The yoke lets a bench-mounted prosthetic hand tilt at the wrist; 120 are needed a year. Measure from the middle of the hinge axis. A 4 × 35 mm pin is fixed in a knuckle 19 mm wide, and the yoke turns on its ends. A locking sector of 14.6 mm radius stands up behind the hinge on that knuckle. The lock pin's bush, 5.5 mm in diameter and 11.5 mm long with a 6.5 × 0.8 mm flange, sits on one side, 11.6 mm behind the axis and 2.9 mm above it. The lock's knob slides outside it, from 21.5 mm off the middle outward, and reaches from 0.3 mm in front of the axis to 18 mm behind. Above, a 54 mm disc rests 6.5 mm over the axis. Its recess is 40.4 × 20 mm and 3 mm deep, from 6.5 mm in front to 13.5 mm behind, and its M3 screws stand at ±15.3 mm, 2.2 mm behind. A cover closes the front, on four 2 mm thread-forming screws: at ±20.6 mm, 3.7 mm above the axis, and at ±14.2 mm, 3 mm below it. The fixed ring's rim, 47.5 mm wide inside, lies 5 mm below the axis; within it the knuckle stands on a 39 mm flange, whose top lies 9.3 mm below the axis. The yoke tilts 25.7° each way over both. Locked, it holds 2.5 N m.

At 12 mm from the hinge, 2.5 N m puts 208 N on the lock's bush and on the hinge pin. I print the yoke in PA12 with the hinge's bore upright, then ream both lugs in line to 4.03 mm. The pin bears on 7.8 mm in each lug. Even if one lug takes all, that is 208 / (4 × 7.8) = 6.7 MPa.

The lugs stand 19.4 mm apart, 0.2 mm clear of the knuckle on each side. The sector needs the space behind, so only a bridge of 3.9 × 3 mm joins them at the front. The disc, screwed into a threaded insert on each side, makes the frame stiff. A raised pilot of 40 × 19.6 mm enters its recess and places it to 0.2 mm.

Behind the hinge, the underside is cut to the shape of ring and flange at full tilt, with 0.4 mm to spare. In front it is left whole: at full tilt its edge, 6.3 mm before the axis and 7 mm below, clears the flange by 9.3 − (6.3 × sin 25.7° + 7 × cos 25.7°) = 0.26 mm. On one side the hinge's bore opens to 4.8 mm, so that the pin can go in.

CAD program (CadQuery, mm):

```python
"""Wrist yoke. Z is up and Y points to the back; the hinge's axis runs along X at Y = 0, Z = 97."""

import math
import cadquery as cq

WRIST_STOP = 25.7
FIT = 0.2
WRIST_D = 54
STAND_H = 80
RING_TOP = 92
DISC_Z = 103.5
DISH_D = 47.5
FLANGE_TOP = 87.7
HINGE_Z = 97
HINGE_D = 4
HINGE_L = 35
KNUCKLE_HALF = 9.5
LOCK_R = 12
LOCK_ANGLE = 14
BUSH_D = 5.5
BUSH_FLANGE = (6.5, 0.8)
YOKE_FRONT, YOKE_BACK, YOKE_FOOT, YOKE_TOP, YOKE_PILOT, PILOT_BACK, PILOT_ROUND = -6.3, 16, 90, 106.5, 20, 13.3, 2.6
YOKE_HALF, YOKE_WAIST, KNOB_X, YOKE_ROOM = 23.5, 17, 21.2, 0.4
YOKE_SCREWS = ((-15.3, 2.2), (15.3, 2.2))
WRIST_SCREWS = ((-20.6, 100.7), (20.6, 100.7), (-14.2, 94), (14.2, 94))
PILOT = 1.6
INSERT_D = 4
INSERT_L = 5
NYLON_PRESS = 0.03
NYLON_SLIP = 0.03


def polar(radius, angle):
    """A place (Y, Z) beside a hinge, with the angle counted from Z toward Y."""
    return radius * math.sin(math.radians(angle)), radius * math.cos(math.radians(angle))


def block(x0, x1, y0, y1, z0, z1):
    return cq.Workplane("XY").box(x1 - x0, y1 - y0, z1 - z0, centered=False).translate((x0, y0, z0))


def rod(d, x0, x1, y, z):
    """A cylinder along X."""
    return cq.Workplane("YZ", origin=(x0, y, z)).circle(d / 2).extrude(x1 - x0)


def both_sides(*corners):
    """The corners and their mirror images about u = 0."""
    return [*corners, *[(-u, v) for u, v in corners[::-1]]]


LOCK_Y, LOCK_Z = polar(LOCK_R, 90 - LOCK_ANGLE)[0], HINGE_Z + polar(LOCK_R, 90 - LOCK_ANGLE)[1]

gap = KNUCKLE_HALF + FIT

# flange and rim, with room to spare
below = (
    cq.Workplane("XZ")
    .polyline([
        (0, STAND_H),
        (WRIST_D, STAND_H),
        (WRIST_D, RING_TOP + YOKE_ROOM),
        (DISH_D / 2 - YOKE_ROOM, RING_TOP + YOKE_ROOM),
        (DISH_D / 2 - 2, FLANGE_TOP + YOKE_ROOM),
        (0, FLANGE_TOP + YOKE_ROOM),
    ])
    .close()
    .revolve(360, (0, 0), (0, 1))
)

pilot = (
    block(-YOKE_PILOT, YOKE_PILOT, YOKE_FRONT, PILOT_BACK, DISC_Z, YOKE_TOP)
    .edges("|Z").fillet(PILOT_ROUND)
    .faces(">Z").edges().chamfer(0.5)
)

part = (
    cq.Workplane("XZ", origin=(0, YOKE_BACK, 0))
    .polyline(both_sides((YOKE_WAIST, YOKE_FOOT), (YOKE_WAIST + 1, HINGE_Z - 3), (YOKE_HALF, HINGE_Z + 2), (YOKE_HALF, DISC_Z)))
    .close()
    .extrude(YOKE_BACK - YOKE_FRONT)
    .union(pilot)
    .intersect(cq.Workplane("XY", origin=(0, 0, YOKE_FOOT)).circle((WRIST_D - 0.4) / 2).extrude(YOKE_TOP - YOKE_FOOT))
    .cut(below.rotate((0, 0, HINGE_Z), (1, 0, HINGE_Z), WRIST_STOP))  # its back dips so far
    .cut(block(-gap, gap, YOKE_FRONT, YOKE_BACK, YOKE_FOOT, DISC_Z))
    .cut(block(-gap, gap, -2.4, YOKE_BACK, DISC_Z, YOKE_TOP))
    .cut(block(KNOB_X, YOKE_HALF, -1, YOKE_BACK, YOKE_FOOT, DISC_Z))
    .cut(rod(HINGE_D + NYLON_SLIP, -YOKE_HALF, YOKE_HALF, 0, HINGE_Z))
    .cut(rod(HINGE_D + 4 * FIT, -YOKE_HALF, -HINGE_L / 2, 0, HINGE_Z))  # the pin goes in here
    .cut(rod(BUSH_D - NYLON_PRESS, gap, YOKE_HALF, LOCK_Y, LOCK_Z))
    .cut(rod(BUSH_FLANGE[0] + FIT, gap, gap + BUSH_FLANGE[1], LOCK_Y, LOCK_Z))
)
part = part.cut(
    cq.Workplane("XY", origin=(0, 0, YOKE_TOP))
    .pushPoints(YOKE_SCREWS)
    .circle(INSERT_D / 2)
    .extrude(-(INSERT_L + 0.5))
)
part = part.cut(
    cq.Workplane("XZ", origin=(0, YOKE_FRONT, 0))
    .pushPoints(WRIST_SCREWS)
    .circle(PILOT / 2)
    .extrude(-4.8)
)

result = part
```
